Each axis of a plate reader's stage is pulled by an endless toothed belt. A clamp under the moving plate grips one run of it. Distances are from the belt's centre line and down from the moving plate's underside.
- Belt: 6 mm wide, 1.4 mm thick, round teeth at 2 mm pitch, centre 7 mm down.
- A steel pad, 22 x 7 x 2 mm, presses on the belt's smooth back.
- Two M3 screws come down through the moving plate: one 5 mm to the toothed side, one 7.5 mm to the smooth side. They reach 7 mm into the clamp.
- The return run's nearest face is 12.9 mm away on the toothed side.
- A fixed surface lies 13 mm down.
- Worst pull: the motor's 0.42 N m on a pulley of 6.37 mm radius, 66 N.
- The belt is gripped before the moving plate covers it.
- 400 a year.

An endless belt can't be threaded through a hole, so the clamp has a slit that is open below and is set down over the belt. It is milled from 6061 and anodised black.

The slit is 7.5 mm deep for the 6 mm belt, and 3.6 mm wide, so belt and pad drop in with some play. Two M3 set screws from the side then press the pad on the belt. They can be reached before the moving plate goes on.

Friction alone would let the belt creep and shift the stage's position. One wall therefore has 11 grooves at 2 mm pitch, which take the teeth: 66 / 11 = 6 N each. They are drilled as 1.2 mm holes first, and the slit then lays them open. That is simpler than milling such small grooves inside a slit.

The block is 24 mm long and 11 mm high, which leaves 2 mm over the fixed surface. On the toothed side it ends 9 mm from the belt's centre line, 3.9 mm short of the return run.

The model, in build123d:

```python
"""Belt clamp. Set on the belt in plain sight; two set screws and a pad press the belt's teeth into its grooves."""

from build123d import *

CLAMP_BOLTS = [(0, -5), (0, 7.5)]
CLAMP_H = 11
CLAMP_SLIT = 7.5
CLAMP_TEETH = [(x, -0.2) for x in range(-10, 11, 2)]
TOOTH_D = 1.2
WAYS = {"+z": (0, 0, 0), "-z": (180, 0, 0), "+x": (0, 90, 0), "-x": (0, -90, 0), "+y": (-90, 0, 0), "-y": (90, 0, 0)}


def at(x, y, z, way="+z", turn=0):
    """A place whose z axis points that way."""
    return Location((x, y, z), WAYS[way]) * Rot(0, 0, turn)


def on(z, points, way="+z"):
    return [at(x, y, z, way) for x, y in points]


def slab(x0, x1, y0, y1, z0, z1, r=0):
    """A block between limits, its upright edges rounded by r."""
    with BuildPart() as block:
        with BuildSketch(Plane.XY.offset(z0)), Locations(((x0 + x1) / 2, (y0 + y1) / 2)):
            RectangleRounded(abs(x1 - x0), y1 - y0, r) if r else Rectangle(abs(x1 - x0), y1 - y0)
        extrude(amount=z1 - z0)
    return block.part


def rods(places, d, length):
    """Cylinders that run in from each place, against its z axis."""
    return [place * Solid.make_cylinder(d / 2, length, Plane.XY.offset(-length)) for place in places]


def cut(*tools):
    for tool in tools:
        add(tool, mode=Mode.SUBTRACT)


def make_clamp_blank():
    with BuildPart() as clamp:
        add(slab(-12, 12, -9, 11.5, -CLAMP_H, 0, 1))
        cut(slab(-12, 12, CLAMP_TEETH[0][1], 3.4, -CLAMP_H, CLAMP_SLIT - CLAMP_H), rods(on(0, CLAMP_BOLTS), 3, CLAMP_H), rods([at(x, 11.5, -7, "+y") for x in (-7, 7)], 3, 9))
    return clamp.part


with BuildPart() as clamp:
    add(make_clamp_blank())
    cut(rods(on(-CLAMP_H, CLAMP_TEETH, "-z"), TOOTH_D, CLAMP_SLIT))

result = clamp.part
```
